We need one front wall a year for a watertight camera box that is lowered to about 0.7 m in ponds and the sea. From the middle of the box's lower front edge, the box is 128 mm wide over its acrylic side walls, whose ends butt against this part; a floor 15 mm thick meets it at the bottom, and a flange lies on top at 100.5 mm. The lens axis is 22 mm to one side and 57 mm up, its 44 mm barrel ends 7 mm behind the outer face, and a ring on that face, 82 mm outside and 62 mm inside, carries the window.

The neighbours are acrylic, and the same material takes solvent cement and moves with them as the temperature changes. The plate is milled from sheet, since a milled edge is square enough to cement.

At 0.7 m the water presses with 7 kPa. Between floor and flange the wall spans 85.5 mm, so 5 mm sheet sees 0.007 × 85.5² / 8 / (5² / 6) = 1.5 MPa. The opening raises that, but the ring cemented round it gives stiffness back, and acrylic can bear several times as much for long periods.

The outline is 128 × 100.5 mm, so the wall covers the side walls' ends. The opening is 62 mm, flush with the ring's bore. It is wider than the lens barrel by 9 mm all round, leaves a 10 mm wide land for the ring's cement, and stays 11 mm from the nearest edge.

The model, in build123d:

```python
"""Box front, lying flat: the origin is the middle of its inner face, y points up the wall and z outward.

BOX_Z, LID_Z and PORT_Z are heights in the whole product, where the box's lower edge is at 47.
"""

from build123d import *

UP = (Align.CENTER, Align.CENTER, Align.MIN)
BOX_W = 128
BOX_Z = 47
LID_Z = 164.5
WALL_T = 5
FLANGE_T = 17
WALL_H = LID_Z - FLANGE_T - BOX_Z
PORT_X = 22
PORT_Z = 104
PORT_BORE = 62
WALL_MID = BOX_Z + WALL_H / 2

with BuildPart() as wall:
    Box(BOX_W, WALL_H, WALL_T, align=UP)
    with Locations((PORT_X, PORT_Z - WALL_MID)):
        Hole(PORT_BORE / 2)

result = wall.part
```
